This piece carries the thumb's push from a pen's button cap to its latch and keeps the button from turning. Stations run rearwards from the ball, point out, button up.

- Rotor: 5.2 mm crown, eight teeth rising 1.6 mm per 45 degrees, peaks at 109.3 mm when retracted; its 3.2 mm stem reaches 117.3 mm.
- Sleeve (nylon): 5.5 mm bore to 114.7 mm; eight ramps, pitched and sloped as the rotor's teeth, tops at 105.3 mm, latch the rotor's four fins, 20 degrees wide; every second ramp runs out into a groove, its steep face in line with the groove's anticlockwise side, seen from the rear; two of these four grooves, 26 degrees wide, 6.9 mm across, square to the clip, closed at 113.3 mm, set the rear stop.
- Button spring: 5.9 mm inside, from 114.7 to 128 mm.
- Cap: socket from 128 to 139.5 mm, 4.6 mm round with flats 3.3 mm apart facing the clip; windows in both flats, 2.2 mm wide, from 137.4 to 138.8 mm.
- Stroke 6.2 mm.
- Joining to the cap happens in the pen, at up to 180 N through the crown.
- 2,000,000 a year.

Moulded acetal runs dry in the nylon sleeve. The body is a 5.2 mm tube with a 3.55 mm bore, which clears the rotor's stem and keeps the wall near 0.8 mm.

The front crown has eight teeth set half a pitch off the sleeve's, and meets the retracted rotor half way up a slope, so each press urges it to turn. Two lugs, 22 degrees wide and 3 mm long, slide in the grooves and stop on their closed ends.

At the rear a 4.4 x 3.1 mm key enters the cap with room to spare. Only four ribs, 0.4 mm wide, grip the socket, because the joining force runs through the crown's small teeth. The key's flats take the clip's twist. Behind it, two prongs with a 1.2 mm gap flex inwards, and their barbs snap 0.4 mm into the windows. A blind 1.5 mm hole from the bore cores out the key.

The model, in FreeCAD:

```python
"""Push tube.

z = 0 is the crown's front end, 108.56 mm behind the ball (PUSH_AT); z runs rearwards and the clip lies toward -Y.
A size that ends in _AT is a station from the ball, point out and button up.
"""

import FreeCAD as App
import Part
from FreeCAD import Vector
from math import radians, tan

LEAD_H = 0.15
DRAFT = 0.5
PLAY = 0.2  # room at a catch or key for the mouldings' scatter
TEETH = 8
LUGS = 2
INDEX = 360 / TEETH  # turn of the rotor at each press
RAMP, LAND = 1.6, 0.06  # rise of a tooth; what is taken off its point, too little for a fin to perch on
FIN_D, FIN_ANGLE, LUG_ANGLE, GROOVE_ANGLE = 6.6, 20, 22, 26
BACKLASH = (GROOVE_ANGLE - LUG_ANGLE) / 4 if FIN_ANGLE is None else (GROOVE_ANGLE - FIN_ANGLE) / 4  # degrees off the steep face of every tooth
TOOTH_START = GROOVE_ANGLE / 2 - BACKLASH  # every second ramp runs out into a groove
TRAVEL = 4
LATCH_AT = 105.3  # the top of the sleeve's ramps, where the fins rest in the shallow notches
HUB_D = 5.2
VENT_D = 1.5
LUG_GROOVE_AT = 113.3
SHELL_END_AT = 139.5
SHELL_BORE = 7.5
PLUG_L = 11.5
CAP_AT = SHELL_END_AT - PLUG_L
PUSH_AT = LATCH_AT + TRAVEL - RAMP / 2 + LAND  # its crown meets the retracted rotor half way up a ramp
PUSH_L, PUSH_BORE, PUSH_FLOOR = CAP_AT - PUSH_AT, 3.55, 1
LUG_L = 3
LUG_Z = LUG_GROOVE_AT - LUG_L - PUSH_AT
KEY_D, KEY_FLATS, KEY_L, KEY_PRESS = 4.6, 3.3, 5, 0.06  # pressed into the cap, whose twist its two flats take
RIB_W = 0.4  # only four crush ribs on the key grip, as the crowns' teeth bear the force that presses it in
PRONG_L, PRONG_GAP = 4.5, 1.2  # behind the key, two prongs snap into the cap's windows
SNAP_H, SNAP_L, SNAP_W = 0.4, 1.2, 2

Z_AXIS = Vector(0, 0, 1)


def drafted(d, length):
    """The radius to which a cone narrows from d over length by the mould's draft."""
    return d / 2 - length * tan(radians(DRAFT))


def block(x, y, height, z=0):
    """A box centred on the z axis that stands on z."""
    return Part.makeBox(x, y, height, Vector(-x / 2, -y / 2, z))


def ramp():
    """Cutter for one saw tooth: its top rises from z = 0 by RAMP through one INDEX."""
    path = Part.makeHelix(TEETH * RAMP, RAMP * (1 + BACKLASH / INDEX), HUB_D / 2)
    profile = Part.makePolygon([
        Vector(1, 0, -RAMP - 1),
        Vector(HUB_D - 1, 0, -RAMP - 1),
        Vector(HUB_D - 1, 0, 0),
        Vector(1, 0, 0),
        Vector(1, 0, -RAMP - 1),
    ])
    return Part.Wire(path).makePipeShell([profile], True, True)


def key_section(over, length):
    """The round with two flats by which the push tube sits in the cap, that much over size."""
    flats = block(SHELL_BORE, KEY_FLATS + over, length)
    return Part.makeCylinder((KEY_D + over) / 2, length).common(flats)


cutter = ramp().translated(Vector(0, 0, -LAND))
teeth = [
    cutter.rotated(Vector(), Z_AXIS, TOOTH_START + INDEX / 2 + i * INDEX)
    for i in range(TEETH)
]

lug = Part.makeCylinder(FIN_D / 2, LUG_L, Vector(0, 0, LUG_Z), Z_AXIS, LUG_ANGLE)

ribs = (
    block(SHELL_BORE, RIB_W, KEY_L)
    .fuse(block(RIB_W, SHELL_BORE, KEY_L))
    .common(key_section(KEY_PRESS, KEY_L))
)
snap_z = KEY_L + PRONG_L
snaps = Part.Face(Part.makePolygon([
    Vector(-SNAP_W / 2, -KEY_FLATS / 2 - SNAP_H, snap_z),
    Vector(-SNAP_W / 2, KEY_FLATS / 2 + SNAP_H, snap_z),
    Vector(-SNAP_W / 2, KEY_FLATS / 2 - LEAD_H, snap_z + SNAP_L),
    Vector(-SNAP_W / 2, LEAD_H - KEY_FLATS / 2, snap_z + SNAP_L),
    Vector(-SNAP_W / 2, -KEY_FLATS / 2 - SNAP_H, snap_z),
])).extrude(Vector(SNAP_W, 0, 0))
gap = block(SHELL_BORE, PRONG_GAP, PRONG_L + SNAP_L, KEY_L)
peg = key_section(-PLAY, KEY_L + PRONG_L).fuse(snaps).cut(gap).fuse(ribs).removeSplitter()

bore_l = PUSH_L - PUSH_FLOOR
bore = Part.makeCone(PUSH_BORE / 2, drafted(PUSH_BORE, bore_l), bore_l).fuse(
    Part.makeCone(VENT_D / 2, drafted(VENT_D, KEY_L), KEY_L, Vector(0, 0, bore_l))  # cores the key out
)

hub_l = LUG_Z + LUG_L
tube = (
    Part.makeCylinder(HUB_D / 2, hub_l)
    .fuse(Part.makeCone(HUB_D / 2, drafted(HUB_D, PUSH_L - hub_l), PUSH_L - hub_l, Vector(0, 0, hub_l)))
    .cut(teeth)
)
for i in range(LUGS):
    tube = tube.fuse(lug.rotated(Vector(), Z_AXIS, i * 360 / LUGS - LUG_ANGLE / 2))

result = tube.fuse(peg.translated(Vector(0, 0, PUSH_L))).cut(bore).removeSplitter()
Part.show(result)
```
